In a servo's gear train this wheel takes the drive from a case-hardened pinion of 11 teeth (module 0.3, 20°, shift +0.4) at 8.25 mm centres, with a ratio of 4, and passes 0.72 N·m at stall to a second pinion on its own axis. That second pinion has 11 teeth of module 0.4, shift +0.4, turned down to 4.9 mm where the wheel sits, and a 2.03 mm bore that must still run free on a 2.01 mm pin after assembly. There are 2.8 mm of height between the neighbours, and a shaft 6.8 mm across passes 10.4 mm away. Greased; 100,000 a year.

The pinion pushes with 0.72 / 0.0066 = 109 N. On a 2.2 mm face and pitch radii of 1.65 and 6.6 mm, the flanks see about 2,000 MPa at stall. Only a hard skin bears that, so the wheel is 16MnCr5, turned, broached, hobbed and case hardened.

It has 44 teeth with a shift of −0.4, to suit the pinion. Over the tips it measures 13.56 mm and passes the neighbouring shaft by 0.22.

A plain press fit tight enough for the torque would close the second pinion's bore. Instead the hole is broached to the shape of that pinion's turned-down teeth, from a 4 mm pilot, and is only 0.01 mm tight. Teeth carry the torque and the bore stays free. A 0.3 mm chamfer on one face leads the pinion in.

The part in build123d (millimetres):

```python
"""Third wheel."""

import math
from build123d import *

LEAD_IN = 0.3
STAGES = [(0.3, 10, 45, 1), (0.3, 11, 44, 1.5), (0.3, 11, 44, 2.2), (0.4, 11, 41, 4)]
MODULE, PINION_TEETH, WHEEL_TEETH, FACE = zip(*STAGES)
PRESSURE_ANGLE, SHIFT = 20, 0.4  # pinions are shifted out, wheels in
PINION_THINNED, WHEEL_THINNED = 0.015, 0.025  # backlash; with the bores' play it lets moulded centres close by 0.07
PRESS = 0.02
LIGHT_PRESS = 0.01  # of the bored pinions, whose bores close with it; their wheels are shut in between a shoulder and a bush
STUB_D = {1: 3.7, 2: 3.7, 3: 4.9}  # each pinion's turned-down teeth, by its stage
STUB_PILOT = {1: 3, 2: 3, 3: 4}  # the hole that is broached for them
STUB_PRESS = {1: LIGHT_PRESS, 2: PRESS, 3: LIGHT_PRESS}


def half_section(*points):
    """The (radius, z) outline of a round piece."""
    with BuildSketch(Plane.XZ) as outline:
        with BuildLine():
            Polyline(*points, close=True)
        make_face()
    return outline.sketch


def polar(radius, angle):
    return radius * math.cos(angle), radius * math.sin(angle)


def tip_d(module, teeth, shift):
    return module * (teeth + 2 + 2 * shift)


def root_d(module, teeth, shift):
    return module * (teeth - 2.5 + 2 * shift)


def toothed(module, teeth, shift, z=0, thinned=PINION_THINNED, inner=None, outer=None, root_r=0):
    """An involute outline with a tooth on +X, between the diameters inner and outer; root_r rounds its roots."""
    alpha = math.radians(PRESSURE_ANGLE)
    base = module * teeth / 2 * math.cos(alpha)
    low, high = (inner or root_d(module, teeth, shift)) / 2, (outer or tip_d(module, teeth, shift)) / 2
    start, pitch = max(low + root_r, base), 2 * math.pi / teeth

    def half(r):
        roll = math.acos(base / max(r, base))
        return (math.pi / 2 + 2 * shift * math.tan(alpha) - thinned / module) / teeth + math.tan(alpha) - alpha - math.tan(roll) + roll

    edges = []
    for k in range(teeth):
        for side in (-1, 1):
            flank = [polar(r, k * pitch + side * half(r)) for r in (start, (start + high) / 2, high)]
            edges.append(Edge.make_three_point_arc(*flank))
            if low < start:
                edges.append(Edge.make_line(polar(low, k * pitch + side * half(low)), flank[0]))
        edges.append(Edge.make_three_point_arc(*(polar(high, k * pitch + s * half(high)) for s in (-1, 0, 1))))
        edges.append(Edge.make_three_point_arc(*(polar(low, k * pitch + a) for a in (half(low), pitch / 2, pitch - half(low)))))
    with BuildSketch(Plane.XY.offset(z)) as outline:
        make_face(edges)
        if root_r:
            fillet([v for v in outline.vertices() if math.hypot(v.X, v.Y) < low + 0.01], root_r)
    return outline.sketch


def wheel_teeth(stage, z=0, root_r=0):
    return toothed(MODULE[stage], WHEEL_TEETH[stage], -SHIFT, z, WHEEL_THINNED, root_r=root_r)


def pinion_seat(stage, z=0):
    """The broached hole that grips the turned-down teeth of that stage's pinion."""
    return toothed(MODULE[stage], PINION_TEETH[stage], SHIFT, z, PINION_THINNED + STUB_PRESS[stage] / 2, STUB_PILOT[stage], STUB_D[stage] - STUB_PRESS[stage])


def mouth(d, lead, z, way):
    """The section of a hole's 45 degree lead-in in the face at z; way is +1 where the hole goes up from there."""
    return half_section((0, z), (d / 2 + lead, z), (d / 2, z + way * lead), (0, z + way * lead))


stage = 2

with BuildPart() as wheel:
    extrude(wheel_teeth(stage), FACE[stage])
    revolve(mouth(STUB_PILOT[stage + 1], LEAD_IN, FACE[stage], -1), Axis.Z, mode=Mode.SUBTRACT)
    extrude(pinion_seat(stage + 1), FACE[stage], mode=Mode.SUBTRACT)

result = wheel.part
```
